- Bearing housing for the turning neck of a robot; one each, 200 a year.
- Datum: top face of the 3 mm steel shoulder beam, on the neck's axis; up is positive, in mm.
- Beam: 58.3 hole. M4 nuts underneath on radius 36.5, at 75°, 180° and 285° from the robot's left.
- A curved slot in the beam, radius 37 and 7 wide, runs 48° to each side of the robot's left. A stop pin moves in it, its top 0.5 below the datum.
- Bearings 40 x 52 x 7, rated 3.4 kN, at -2 to 5 and 30 to 37. The spindle between them is 39.9 across. Outer rings slide in and are held by retaining compound.
- Load: head and neck, 25 N down, plus a 30 N push 399 above the beam. This puts about 373 N on the upper bearing and 343 N on the lower.

The two seats must share an axis and stand square to the beam, so the housing is turned, from thick-walled 6061 tube because most of the middle is empty.

A 58 mm spigot, 2 long, drops into the beam and centres the neck. The 83 mm flange is 6 thick and spreads the push over the thin beam. Its underside passes over the slot, and the pin stays 0.5 mm below it. Three 4.5 mm holes follow the nuts, whose angles keep the screws clear of the slot.

The barrel is 60 across, which leaves 4 mm round the upper 52.02 seat; the spigot leaves 3 mm round the lower one. Each seat is 7 deep and opens outwards. The 48 mm bore between them forms a 1.5 mm shoulder, inside its chamfer, for each outer ring and clears the spindle by 4 mm.

The bearings stand 32 mm apart, centre to centre, which keeps their loads near a tenth of their 3.4 kN rating.

CAD program (OpenSCAD, mm):

```openscad
// Pan housing. The lower end of its spigot lies on z = 0, so the datum, the beam's top face, is at z = 2; x points to the robot's left.

$fn = 192;
eps = 0.01;

EDGE = 0.5;  // lead-in chamfer of turned pieces
CLEAR_4 = 4.5;  // clearance hole
// [diameter, end] of each step
PAN_OUTSIDE = [[58, 2], [83, 8], [60, 39]];
PAN_BORE = [[52.02, 7], [48, 32], [52.02, 39]];  // H7 seats for 6808: the outer rings slide in
PAN_PCD = 73;

// Whether the edge of step k towards step j stands out.
function proud(steps, k, j, sign) =
    j < 0 || j >= len(steps) || sign * (steps[k][0] - steps[j][0]) > 2 * EDGE;

// Points [r, z] along the steps of a shaft (sign 1) or a bore (-1), with a chamfer on each edge that stands out.
function contour(steps, sign = 1) = [
    for (k = [0 : len(steps) - 1])
        let (
            r = steps[k][0] / 2,
            start = k == 0 ? 0 : steps[k - 1][1],
            end = steps[k][1]
        )
        each concat(
            proud(steps, k, k - 1, sign) ? [[r - sign * EDGE, start], [r, start + EDGE]] : [[r, start]],
            proud(steps, k, k + 1, sign) ? [[r, end - EDGE], [r - sign * EDGE, end]] : [[r, end]]
        )
];

function reversed(points) = [for (i = [len(points) - 1 : -1 : 0]) points[i]];

module turned(outside, bore) {
    rotate_extrude()
        polygon(concat(contour(outside), reversed(contour(bore, -1))));
}

PAN_HOLES = [for (angle = [75, 180, 285]) PAN_PCD / 2 * [cos(angle), sin(angle)]];  // clear of the stop pin's slot

module housing() {
    difference() {
        turned(PAN_OUTSIDE, PAN_BORE);
        for (place = PAN_HOLES)
            translate([place[0], place[1], -eps])
                cylinder(d = CLEAR_4, h = PAN_OUTSIDE[2][1] + 2 * eps);
    }
}

housing();
```
